- Raises and lowers the inner end of a robot's right eyebrow under soft skin: 8 mm up, 3 mm down.
- Datum: its fixed 2.97 mm axle, which runs across the head; x is measured from the head's middle toward the robot's right; mm.
- Along the axle it has the room between a frame at x = 13 and the next lever at x = 25.1.
- Servo shaft 2 behind and 33 above the axle. Its horn is 7 long, with its outer face at x = 24.9. A link, 10 between centres, runs on that face and turns on a screw with a 2 mm thread.
- Skin point: x = 20, 45 ahead of the axle and 2 below it. The skin is 3 thick; its steel anchor has a 5 mm shank that ends 5.6 under the surface, on a magnet 5 x 2.
- Under the arm swings a boss of the lower eyelid, 5.4 across, from x = 8 to 24.9. At its highest its top is 4.8 below the axle and 24 ahead of it.
- Link pull: 17 N rated, 51 N stalled.
- 100 a year.

The skin point is 45 mm out, so 8 mm of lift is only about 10°, while the servo has far more angle to give. I spend it on force. The tail's pin sits 26 mm above the axle and 9.5 mm forward, where the link pulls nearly level. That gives 26/7 = 3.7:1, and 17 N in the link becomes about 10 N at the brow.

PA12 powder printing makes hub, tail, bent arm and socket in one piece. The hub is 11.7 mm long, filling its room with 0.2 mm at each end, which keeps the arm from wagging; its bore is reamed to 3.0 mm. The tail's outer face is level with the horn's, so the link runs straight. The arm bends up over the eyelid's boss and clears it by 3 mm with the brow down.

The arm is 4.2 mm wide and tapers from 6.6 to 4.4 mm high. Beside the hub it sees about 15 MPa at the rated pull, and the tail, 5.4 mm wide, about 19. A stall triples that, which uses up the nylon's strength, so the servo's current must be limited.

The model, in CadQuery:

```python
"""Right inner brow lever, in its place in the head: the front is -y, up is +z and the robot's right is -x. The axle lies at y = -41, z = 279."""

import math
import cadquery as cq

SKIN_T = 3
HEAD_ROWS = [(151, 12, 68, 12, 2.3), (152, 26, 80, 26, 2.25), (159, 36, 89, 36, 2.3), (172, 47, 87, 42, 2.45), (188, 55, 88, 52, 2.7), (205, 61, 89, 68, 2.85), (225, 65, 87, 84, 3),
             (248, 66, 85, 93, 2.85), (272, 67, 88, 95, 2.7), (296, 66, 87, 91, 2.45), (320, 59, 75, 78, 2.25), (341, 43, 54, 55, 2.15), (353, 24, 29, 29, 2.1), (355, 9, 11, 12, 2)]
BONE = [(2.8, 36, 226, 18, 21), (-2.4, 19, 256, 10, 10), (-0.8, 47, 256, 10, 9), (1, 31, 268, 18, 9), (1.2, 0, 164, 13, 8), (-1.6, 24, 190, 10, 11), (1, 32, 241, 12, 7)]
PIVOT_D = 3
REAMED = PIVOT_D
MAGNET_T = 2
PILOT_2 = 1.6
SHANK_L = 3.5
BUTTON_T = 0.6
BUTTON_COVER = 1.5
SOCKET_D, SOCKET_BORE, SOCKET_FLOOR = 7.6, 5.3, 1
MAGNET_DEPTH = BUTTON_COVER + BUTTON_T + SHANK_L
SOCKET_DEPTH = MAGNET_DEPTH + MAGNET_T + SOCKET_FLOOR
ARM_TOP = 9.3
BOSS_D = 5.4
BOSS_L = 4.2
PLAY = 0.2
LEVER_HUB_D = 7
LEVER_HEIGHTS = (6.6, 5.4, 4.4)
FRAME_OUT = 13
SEAT_X = 15.6
FRAME_BROW = -48
BROW_AXLE = (FRAME_BROW + 7, 279)
SKIN_LEVERS = {"inner brow": ((20, 277), BROW_AXLE, (-50.5, 305), (21, -62, 283))}


def faired(rows, t):
    """The row at t (0 to 1) of the cubic B-spline that has these control rows."""
    rows = [[2 * a - b for a, b in zip(*rows[:2])], *rows, [2 * b - a for a, b in zip(*rows[-2:])]]
    k = min(int(t * (len(rows) - 3)), len(rows) - 4)
    s = t * (len(rows) - 3) - k
    share = ((1 - s) ** 3, 3 * s ** 3 - 6 * s * s + 4, -3 * s ** 3 + 3 * s * s + 3 * s + 1, s ** 3)
    return [sum(w * v for w, v in zip(share, column)) / 6 for column in zip(*rows[k:k + 4])]


def where(test):
    """The value from 0 to 1 at which test stops being true."""
    low, high = 0.0, 1.0
    for _ in range(24):
        low, high = ((low + high) / 2, high) if test((low + high) / 2) else (low, (low + high) / 2)
    return low


def swell(u, v):
    return math.exp(-math.hypot(u, v) ** 2)


def bone(x, z):
    return sum(high * swell((x - at_x) / wide, (z - at_z) / tall) for high, at_x, at_z, wide, tall in BONE)


def on_bone(x, z):
    """The point of the bare form under nose and lips that is seen from the front at x, z."""
    _, half, fore, _, n = faired(HEAD_ROWS, where(lambda t: faired(HEAD_ROWS, t)[0] < z))
    return cq.Vector(x, -fore * (1 - abs(x / half) ** n) ** (1 / n) - bone(abs(x), z), z)


def anchor_place(surface, u, v):
    """The plane that touches the skin over an anchor, with z pointing inward."""
    way = (surface(u, v + 1) - surface(u, v - 1)).cross(surface(u + 1, v) - surface(u - 1, v))
    return cq.Plane(surface(u, v), normal=way)


def plug(place, start, end, d):
    """A round bar or hole under the skin, between two depths."""
    return cq.Workplane(place).workplane(offset=start).circle(d / 2).extrude(end - start)


def make_lever(name):
    """A left skin lever in its place: a long hub, a tail in the plane of its servo's horn, and an arm that bends over to its socket."""
    anchor, pivot, pin, knee = SKIN_LEVERS[name]
    place = anchor_place(on_bone, *anchor)
    near, face = PLAY + FRAME_OUT, SEAT_X + ARM_TOP  # the x of the two ends of the hub
    root, tip = (face - BOSS_L / 2, *pivot), place.toWorldCoords((0, 0, SOCKET_DEPTH - MAGNET_T))

    arm = (
        cq.Workplane("XZ", origin=root).rect(BOSS_L, LEVER_HEIGHTS[0])
        .copyWorkplane(cq.Workplane("XZ", origin=knee)).rect(BOSS_L, LEVER_HEIGHTS[1])
        .copyWorkplane(cq.Workplane("XZ", origin=tip)).rect(BOSS_L, LEVER_HEIGHTS[2])
        .loft(ruled=True)
    )

    dy, dz = pin[0] - pivot[0], pin[1] - pivot[1]
    tail = (
        cq.Workplane("YZ", origin=(face, 0, 0))
        .center((pivot[0] + pin[0]) / 2, (pivot[1] + pin[1]) / 2)
        .slot2D(math.hypot(dy, dz) + BOSS_D, BOSS_D, math.degrees(math.atan2(dz, dy)))
        .extrude(-BOSS_L)
    )

    hub = cq.Workplane("YZ", origin=(near, *pivot)).circle(LEVER_HUB_D / 2).extrude(face - near)
    axle_hole = cq.Workplane("YZ", origin=(near, *pivot)).circle(REAMED / 2).extrude(face - near)
    pin_hole = cq.Workplane("YZ", origin=(face - 2 * BOSS_L, *pin)).circle(PILOT_2 / 2).extrude(2 * BOSS_L)

    return (
        arm.union(tail)
        .union(hub)
        .union(plug(place, SKIN_T, SOCKET_DEPTH, SOCKET_D))
        .cut(axle_hole)
        .cut(pin_hole)
        .cut(plug(place, 0, MAGNET_DEPTH + MAGNET_T, SOCKET_BORE))
    )


name = "inner brow"
left = make_lever(name)

result = left.mirror("YZ")
```
